A folding quadcopter stands outdoors on the lower rim of its body shell (datum; camera at 270°), which holds a battery 43.6 mm square and 75 mm high, base 21.4 mm up, flats facing 45°. From above comes a 61.6 mm hub with 17 mm hinge blocks to radius 31.5, their 14.6 mm ears to 32.8, deck underside at 100 mm, M3 inserts at 120 mm on 0, 90, 180 and 270°, with four arms 13.6 mm wide, pivoted at radius 29, height 108 mm, on 45° and every 90°, that swing down 89° to sink 29 mm motor pads, 78.5 mm out, into the shell. A floor has four 20° lugs to radius 32.25, 4.5 mm thick from 2.5 mm up, turns 25° anticlockwise from above until they stand on 57.5° and every 90° and two sprung noses, to radius 31.6, click in on 14 and 194°, and carries 300 N; a 68.4 mm collar covers the top, a 5 mm knob at 109 mm sweeps 79.5 to 91.5°, and a rear plug cowl takes M2 screws at 66 mm, 8.3 mm each side; behind it an 8.2 x 15.6 mm plug must pass through the wall with its two 3.4 mm leads, and the battery's two 3.4 mm leads leave at the rim below; 300 yearly.

The arms decide this shape. Each gets a slot 15 mm wide with a 32 mm round end, centred 29.5 mm up, which leaves 1.5 mm round the motor pad. The slots run out at the top, so the hub drops in with its arms fitted. Two lugs behind each round end stop the pad short of the battery.

The tube is ABS, filament-printed standing on its rim, since a mould with side cores would not pay at 300 a year. It is 68 mm outside with a 3 mm wall. The bayonet grooves have 45° roofs and the inner ribs start on cones, so they print without support. The four floor lugs bear on 4 x 11 x 1.25 mm, which is 5.4 MPa at 300 N.

Ribs 22 mm apart at front and rear straddle the battery's corners, admit it only with its flats toward the arms, and carry the hub's deck. The knob's slot ends after 12° and so stops the lock.

CAD program (CadQuery, mm):

```python
"""Tube."""

import math
import cadquery as cq

TUBE_D, TUBE_BORE, TUBE_TOP = 68, 62, 127
TUBE_R, BORE_R = TUBE_D / 2, TUBE_BORE / 2
PLAY = 0.2  # a side, between printed pieces
SEAM = 0.3
LEAD_IN = 0.5
ARM_ANGLES = (45, 135, 225, 315)
STAVE_ANGLES = (0, 90, 180, 270)
SLOT_W, KEYHOLE_D = 15, 32
NOTCHES, NOTCH_DEPTH = ((51.5, 57.5), (93, 100)), 1.5
KEY_R, KEY_GAP, RIB_T, RIB_START = 20.1, 22, 1.6, 41  # front and rear ribs, which take the pack only with its flats toward the arms
RIB_R, RIB_GAP = 25.7, 10  # side ribs
STOP_GAP, STOP_T, STOP_Z, STOP_TOP = 21, 4.5, 15, 34  # lugs on which the folded motor pads land
REBATE_R, REBATE_Z = 31.7, 103.5  # inside the slots' edges, for the hinge blocks
TUBE_SCREW_Z, TUBE_SCREW_R = 120, 33.8  # under the collar
CSK_D = 6.8
M3_CLEAR = 3.4
FLOOR_Z, FLOOR_T, FLOOR_R = 2.5, 4.5, 30.7
FLOOR_TOP = FLOOR_Z + FLOOR_T
LUG_ARC = 20
BAYONET_TURN = 25
BAYONET_R = 32.5
LUG_ANGLES = tuple(a + BAYONET_TURN / 2 for a in ARM_ANGLES)
CLICK_ANGLES, CLICK_DEPTH, CLICK_R, ENTRY_R = (14, 194), 0.6, 4, 12  # flanks of 30 degrees at the click, 15 at the entry
CELL_D = 21.8
REAR = 90
COWL_SCREWS = [(side * 8.3, 66) for side in (1, -1)]
COWL_BOSS_Y = 27.5
COWL_BOSS_W = 6.4
SUPPLY_SLOT_W, SUPPLY_SLOT_Z, SUPPLY_SLOT_TOP = 9.4, 70, 89  # passes the plug on edge
FOOT_NOTCH_W, FOOT_NOTCH_TOP = 8.4, 16  # for the pack's leads
MOTOR_R = 107.5
HINGE_R, HINGE_Z = 29, 108  # pivot
FOLD = 89  # on the tube's lugs, with the motor screws 2 mm off the pack
ARM_L = MOTOR_R - HINGE_R
KEYHOLE_Z = HINGE_Z - ARM_L
ARM_UNDER = 3.5
PIN_L = 17
LOCK_TURN = 12
POST_AT = 34.5
KNOB_ANGLE = ARM_ANGLES[0] + POST_AT
KNOB_Z = 109
KNOB_D = 5
DECK_Z = 100
BLOCK_W = PIN_L
RING_Z = 115
M2_INSERT_D = 3
COLLAR_SEAT = 1.5  # 45 degree seat on the tube
STAND = (True, False, False)


def polar(r, angle, z=0):
    return (r * math.cos(math.radians(angle)), r * math.sin(math.radians(angle)), z)


def facing(angle, r, z=0):
    """The plane that looks outward at that bearing: x runs round the tube, y up."""
    return cq.Plane(origin=polar(r, angle, z), xDir=polar(1, angle + 90), normal=polar(1, angle))


def upright(angle, r=0, z=0):
    """The plane through the tube's axis at that bearing: x runs outward, y up."""
    return cq.Plane(origin=polar(r, angle, z), xDir=polar(1, angle), normal=polar(1, angle - 90))


def click_arcs(crest, radius, turn=0):
    """The round noses of the floor's tongues, or their notches in the tube."""
    return cq.Workplane("XY").pushPoints([polar(crest - radius, a - turn) for a in CLICK_ANGLES]).circle(radius)


def pack_guides():
    """Inside the tube, each with a cone below that leads the pack in"""
    # Two ribs on each stave straddle a corner of the pack and carry the deck
    ribs = cq.Workplane("XY")
    for bearing, tip, gap, depth in ((REAR, KEY_R, KEY_GAP, 10), (0, RIB_R, RIB_GAP, 6)):
        ribs = ribs.union(
            cq.Workplane("XY", origin=(0, 0, RIB_START))
            .rarray(2 * tip + depth, gap + RIB_T, 2, 2)
            .slot2D(depth, RIB_T)
            .extrude(DECK_Z - RIB_START)
            .rotate((0, 0, 0), (0, 0, 1), bearing)
        )
    ribs = ribs.cut(cq.Solid.makeCone(TUBE_R - 1, KEY_R, 16, cq.Vector(0, 0, RIB_START)))

    # Two lugs behind each keyhole stand between the folded motor pad and the pack
    lugs = cq.Workplane("XY")
    height = STOP_TOP - STOP_Z - 1
    for pad in FOLDED_PADS:
        lugs = lugs.union(
            cq.Workplane(pad)
            .pushPoints([(KEYHOLE_Z - STOP_TOP + height / 2, side * (CELL_D + STOP_GAP / 2) / 2) for side in (1, -1)])
            .rect(height, CELL_D - STOP_GAP / 2)
            .extrude(STOP_T, both=True)
        )
    lugs = lugs.intersect(cq.Workplane("XY").circle(BORE_R + 1).extrude(TUBE_TOP))
    lugs = lugs.cut(cq.Solid.makeCone(TUBE_R - 1, CELL_D, 12, cq.Vector(0, 0, STOP_Z)))
    return ribs, lugs


ARMS = [cq.Location(polar(HINGE_R, a, HINGE_Z), (0, 0, a)) for a in ARM_ANGLES]
FOLDED_PADS = [
    cq.Plane(arm * cq.Location((0, 0, 0), (0, FOLD, 0)) * cq.Location((ARM_L, 0, -ARM_UNDER))) for arm in ARMS
]

tube = (
    cq.Workplane("XZ")
    .polyline([
        (BORE_R + LEAD_IN, 0), (TUBE_R - SEAM, 0), (TUBE_R, SEAM), (TUBE_R, TUBE_TOP - COLLAR_SEAT), (TUBE_R - COLLAR_SEAT, TUBE_TOP),
        (BORE_R + LEAD_IN, TUBE_TOP), (BORE_R, TUBE_TOP - LEAD_IN), (BORE_R, LEAD_IN),
    ])
    .close()
    .revolve(360, (0, 0, 0), (0, 1, 0))
)
guides, lugs = pack_guides()
tube = tube.union(lugs)

# Keyholes, open at the top so that the hub drops in with its arms on
for pad in FOLDED_PADS:
    tube = tube.cut(cq.Workplane(pad).circle(KEYHOLE_D / 2).extrude(10))
for a in ARM_ANGLES:
    tube = tube.cut(cq.Workplane(facing(a, BORE_R - 6, KEYHOLE_Z)).box(SLOT_W, TUBE_TOP, 10, centered=STAND))
    for low, high in NOTCHES:
        tube = tube.cut(
            cq.Workplane(facing(a, BORE_R - 6, low)).box(SLOT_W + 2 * NOTCH_DEPTH, high - low, 10, centered=STAND)
        )
    tube = tube.cut(cq.Workplane(facing(a, BORE_R - 6, RING_Z)).box(BLOCK_W + 2 * PLAY, TUBE_TOP, 10, centered=STAND))
    tube = tube.cut(cq.Workplane(facing(a, REBATE_R - 5, REBATE_Z)).box(BLOCK_W + 2 * PLAY, TUBE_TOP, 5, centered=STAND))
tube = tube.union(guides)

# Bayonet grooves with 45 degree roofs, their entries, and the notches for the floor's noses
roof = FLOOR_TOP + PLAY
for low, arc in ((FLOOR_Z, BAYONET_TURN + LUG_ARC + 1), (0, LUG_ARC + 1)):
    for a in LUG_ANGLES:
        tube = tube.cut(
            cq.Workplane(upright(a - BAYONET_TURN - (LUG_ARC + 1) / 2))
            .polyline([(FLOOR_R, low), (BAYONET_R, low), (BAYONET_R, roof), (FLOOR_R, roof + BAYONET_R - FLOOR_R)])
            .close()
            .revolve(arc, (0, 0, 0), (0, 1, 0))
        )
tube = tube.cut(click_arcs(BORE_R + CLICK_DEPTH + 0.1, CLICK_R + PLAY).extrude(roof + LEAD_IN))
tube = tube.cut(click_arcs(BORE_R + CLICK_DEPTH + 0.1, ENTRY_R, BAYONET_TURN).extrude(roof + LEAD_IN))

for a in STAVE_ANGLES:
    screw = cq.Workplane(facing(a, TUBE_SCREW_R, TUBE_SCREW_Z))
    tube = tube.cut(screw.circle(CSK_D / 2).extrude(4))
    tube = tube.copyWorkplane(screw).cskHole(M3_CLEAR, CSK_D, 90, depth=4)

# Rear stave: ways for the pack's and the craft's leads
tube = tube.cut(cq.Workplane(facing(REAR, BORE_R - 2)).slot2D(2 * FOOT_NOTCH_TOP, FOOT_NOTCH_W, 90).extrude(6))
tube = tube.cut(
    cq.Workplane(facing(REAR, BORE_R - 2, SUPPLY_SLOT_Z))
    .box(SUPPLY_SLOT_W, SUPPLY_SLOT_TOP - SUPPLY_SLOT_Z, 6, centered=STAND)
    .edges("|Y")
    .fillet(2)
)

# The slot whose ends stop the lock's knob
half = math.radians(LOCK_TURN / 2)
tube = tube.cut(
    cq.Workplane(facing(KNOB_ANGLE + LOCK_TURN / 2, BORE_R - 2, KNOB_Z))
    .slot2D(2 * TUBE_R * math.sin(half) + KNOB_D, KNOB_D + 2 * SEAM)
    .extrude(6)
)

# Bosses for the cowl's inserts
for x, z in COWL_SCREWS:
    top, low = z + COWL_BOSS_W / 2, z - COWL_BOSS_W / 2
    tube = tube.union(
        cq.Workplane("YZ", origin=(x, 0, 0))
        .polyline([(COWL_BOSS_Y, top), (COWL_BOSS_Y, low), (BORE_R, low - BORE_R + COWL_BOSS_Y), (BORE_R, top)])
        .close()
        .extrude(COWL_BOSS_W / 2, both=True)
    )
    tube = tube.cut(
        cq.Workplane(facing(REAR, TUBE_R, z)).center(-x, 0).circle(M2_INSERT_D / 2).extrude(COWL_BOSS_Y - TUBE_R)
    )

result = tube
```
